- Turns a 15 t positioner's table through a toothed slewing ring.
- Ring: 96 outside teeth, module 12, 20 deg, each thinned by 0.24 mm; centre distance 678 mm.
- Heights count from the reducer's shaft shoulder. The ring's teeth stand from 11 to 91 mm; the table passes at 101.
- Shaft: 99.95 mm, ending at 83 mm, with two opposite keys 28 x 16 x 80 whose tops lie at radius 56.
- A 120 x 12 mm plate, screwed to the shaft's end, retains the part.
- Table torque 32 kNm, with peaks of 60 kNm from the drive, reversing, at up to 0.5 rpm; grease lubrication.
- The drive is withdrawn through a 240 mm bore with this part on it.
- 12 a year.

Seventeen teeth are about the fewest that a 20 deg gear has without undercut. The tip diameter is 228 mm, so the pinion passes the 240 mm bore.

The tooth force is 32 / 0.576 = 55.6 kN. With all of it at one tooth's tip, 22.9 mm above the weakest section, which is 20.1 mm thick, and over the ring's 80 mm, bending is 55,600 x 22.9 x 6 / (80 x 20.1²) = 236 MPa. The 60 kNm peak gives 443 MPa. I use 42CrMo4 with induction-hardened teeth against wear.

The width of 96 mm covers the ring's teeth and stays 5 mm under the table. A 12 mm recess takes the retaining plate. Its floor lies 1 mm above the shaft's end, so the plate clamps the pinion.

Twelve a year do not pay for a module 12 hob, so the blank is turned and the gaps are milled. Four 10 mm holes hold it meanwhile. Each gap ends in a half round, which suits a round cutter and eases the root. The keyways are broached and the bore is ground.

The part in CadQuery (millimetres):

```python
"""Pinion."""

from math import acos, cos, pi, radians, sin, tan
import cadquery as cq

PLAY = 0.5
MODULE = 12
PINION_TEETH = 17
BACKLASH = 0.24
PINION_W = 96
PINION_BORE = 100
KEYWAY_W = 28.06
KEYWAY_DEPTH = 6.4
KEYWAY_R = 0.6
PINION_PLATE_D = 120
PINION_PLATE_T = 12
PINION_CORNER_R = 0.8
PINION_HOLE_D, PINION_HOLE_R, PINION_HOLE_TEETH = 10, 72, (2, 6, 11, 15)  # hold it while its teeth are milled


def gear_outline(teeth):
    """Involute teeth of 20 degrees, one of them on +x; below the base circle a gap runs on parallel, and ends in a half round."""
    pitch_r = MODULE * teeth / 2
    base_r, tip_r, root_r = pitch_r * cos(radians(20)), pitch_r + MODULE, pitch_r - 1.25 * MODULE
    involute = lambda r: tan(acos(base_r / r)) - acos(base_r / r)
    half = lambda r: (pi * MODULE / 2 - BACKLASH) / (2 * pitch_r) + involute(pitch_r) - involute(r)
    round_r = base_r * sin(pi / teeth - half(base_r))
    radii = [base_r + (tip_r - base_r) * (k / 5) ** 1.5 for k in range(6)]
    at = lambda r, angle: (r * cos(angle), r * sin(angle))
    turned = lambda x, y, angle: (x * cos(angle) - y * sin(angle), x * sin(angle) + y * cos(angle))
    step = 2 * pi / teeth
    outline = cq.Workplane("XY").moveTo(*at(base_r, -half(base_r)))
    for k in range(teeth):
        mid = k * step
        gap = mid + step / 2
        rising = [at(r, mid - half(r)) for r in radii]
        falling = [at(r, mid + half(r)) for r in reversed(radii)]
        outline = (
            outline.spline(rising[1:], includeCurrent=True)
            .threePointArc(at(tip_r, mid), falling[0])
            .spline(falling[1:], includeCurrent=True)
            .lineTo(*turned(root_r + round_r, -round_r, gap))
            .threePointArc(at(root_r, gap), turned(root_r + round_r, round_r, gap))
            .lineTo(*at(base_r, mid + step - half(base_r)))
        )
    return outline.close()


def circle_of(pcd, count, start=0):
    """Points on a pitch circle."""
    return [(pcd / 2 * cos(radians(start + 360 * k / count)), pcd / 2 * sin(radians(start + 360 * k / count))) for k in range(count)]


PINION_HOLES = [circle_of(2 * PINION_HOLE_R, PINION_TEETH)[k] for k in PINION_HOLE_TEETH]

keyway = (
    cq.Workplane("XY")
    .rect(PINION_BORE + 2 * KEYWAY_DEPTH, KEYWAY_W)
    .extrude(PINION_W)
    .edges("|Z")
    .fillet(KEYWAY_R)
)

result = (
    gear_outline(PINION_TEETH)
    .extrude(PINION_W)
    .faces(">Z")
    .workplane(origin=(0, 0, PINION_W))
    .cboreHole(PINION_BORE, PINION_PLATE_D + 4 * PLAY, PINION_PLATE_T)
    .faces("|Z")
    .faces(">Z[-2]")
    .edges(cq.selectors.RadiusNthSelector(-1))
    .fillet(PINION_CORNER_R)
    .cut(keyway)
    .faces(">Z")
    .workplane(origin=(0, 0, PINION_W))
    .pushPoints(PINION_HOLES)
    .hole(PINION_HOLE_D)
)
```
